This box joins an energy chain's leads to a circuit board at the top of a tester's moving mast. Its datum is the centre of its seat on the mast: x toward the chain, y up, z away from the mast. The mast is 84 mm wide, its top edge is at y 65 with 22 mm corners, and it has M4 threads at x 0, y ±30 and an earth screw with its lug at x -12, y -52. The board is 60 x 90 mm, with holes on 50 x 80 mm. The chain's bracket meets the box's side centred at y 10, z 56; it is 40 mm wide along z, has screws 17 mm above and below, and loads them with 7 N and about 3 N m. The leads come through its middle in a grommet for a 20 mm hole. A separate lid closes the side away from the mast; the leads leave through it at x 0, y -40, in a grommet whose 28 mm rim stands 1.5 mm into the box. Splashes are likely; 20 a year.

The chain's bracket sets the depth: its far edge is at z 76, so the box is 81 mm deep. In plan it follows the mast, 84 x 130 mm with 22 mm corners.

Walls and floor are 3 mm. Screws need more than that, so bosses are added where they bite: 9 mm deep behind the bracket, where 3 N m over 34 mm is about 90 N on a screw, and 12 mm deep for the lid. A plain lower lid boss would reach up to y -53, but the rim of the lid's grommet comes down to y -54, so the lid would pinch the rim by 1 mm and might not close flush. The top 2 mm of that boss is therefore cut back to y -55, in a curve that clears the rim by 1 mm and still leaves 1.8 mm beside the screw's hole. The board stands on four posts at z 11. That leaves 8 mm above the floor, enough for the 4 mm heads of the screws that hold the box to the mast.

A 26 x 12 mm window in the floor lets the earth lug sit on the mast itself. A 2 mm breather hole opens in a raised round on the chain's side.

With so many bosses on different faces, nylon powder printing suits the box, and no mould would pay for itself.

The part in build123d (millimetres):

```python
"""Junction box."""

from build123d import *

XP = (1, 0, 0)
YP = (0, 1, 0)
YN = (0, -1, 0)
UP = (0, 0, 1)
SIDES = (-1, 1)
STANDING = (Align.CENTER, Align.CENTER, Align.MIN)
CLEAR = {3: 3.4, 4: 4.5, 5: 5.5, 6: 6.6, 8: 9}
PILOT_HOLE = 2.3  # for 2.9 mm tapping screws in plastic
PLATE_OUT = -74
CHEEK_T = 12
CHEEK_X = PLATE_OUT + CHEEK_T
PORTAL_Y = 215
CHAIN_END_Z = 2155
MAST_W = 84
MAST_T = 6
MAST_TOP = 2210
MAST_R = 22
MAST_Y = PORTAL_Y + CHEEK_X
BOX_H, BOX_DEPTH, BOX_WALL, BOX_SCREW, LID_SCREW = 130, 81, 3, 30, 58
BOX_Z, BOX_Y = MAST_TOP - BOX_H / 2, MAST_Y + MAST_T
CHAIN_END_SCREW = 17
BREATHER_D = 24
BREATHER_Z = 2116
OUTLET_Z, OUTLET_RIM_D = 2105, 28  # the grommet in the lid
BOARD_STAND = 11
BOARD_HOLES = [(x, y) for x in (-25, 25) for y in (-40, 40)]
LOOM_D = 16
MAST_EARTH = (-12, -52)


def step(point, way, distance):
    return tuple(p + w * distance for p, w in zip(point, way))


def frame(origin, z_dir=UP, x_dir=None):
    return Location(Plane(origin, x_dir=x_dir, z_dir=z_dir))


def boss(d, start, end, at=(0, 0, 0), along=UP, mode=Mode.ADD):
    """A cylinder between two distances along an axis."""
    with Locations(frame(step(at, along, start), along)):
        Cylinder(d / 2, end - start, align=STANDING, mode=mode)


def bore(d, start, end, at=(0, 0, 0), along=UP):
    boss(d, start, end, at, along, Mode.SUBTRACT)


def rounded(width, length, radius, centre=(0, 0)):
    with BuildSketch() as outline:
        with Locations(centre):
            RectangleRounded(width, length, radius)
    return outline.sketch


inlet = (0, CHAIN_END_Z - BOX_Z, PORTAL_Y - BOX_Y)
with BuildPart() as box:
    extrude(rounded(MAST_W, BOX_H, MAST_R), BOX_DEPTH)
    offset(amount=-BOX_WALL, openings=box.faces().sort_by(Axis.Z)[-1])
    for x, y in BOARD_HOLES:
        boss(7, BOX_WALL, BOARD_STAND, (x, y, 0))
        bore(PILOT_HOLE, 2, BOARD_STAND, (x, y, 0))
    for s in SIDES:
        bore(CLEAR[4], 0, BOX_WALL, (0, s * BOX_SCREW, 0))
        boss(10, BOX_DEPTH - 12, BOX_DEPTH, (0, s * LID_SCREW, 0))
        bore(PILOT_HOLE, BOX_DEPTH - 10, BOX_DEPTH, (0, s * LID_SCREW, 0))
        boss(8, MAST_W / 2 - 9, MAST_W / 2, step(inlet, YP, s * CHAIN_END_SCREW), XP)
        bore(PILOT_HOLE, MAST_W / 2 - 9, MAST_W / 2, step(inlet, YP, s * CHAIN_END_SCREW), XP)
    bore(OUTLET_RIM_D + 2, BOX_DEPTH - 2, BOX_DEPTH, (0, OUTLET_Z - BOX_Z, 0))  # cuts the lower lid boss clear of the grommet's rim
    extrude(rounded(26, 12, 3, step(MAST_EARTH, XP, 7)), BOX_WALL, mode=Mode.SUBTRACT)
    bore(LOOM_D + 4, MAST_W / 2 - 10, MAST_W / 2, inlet, XP)
    breather = step(inlet, YN, CHAIN_END_Z - BREATHER_Z)
    boss(BREATHER_D, MAST_W / 2 - 1, MAST_W / 2 + 4, breather, XP)
    bore(BREATHER_D / 2, MAST_W / 2 + 2, MAST_W / 2 + 4, breather, XP)
    bore(2, MAST_W / 2 - BOX_WALL, MAST_W / 2 + 2, breather, XP)

result = box.part
```
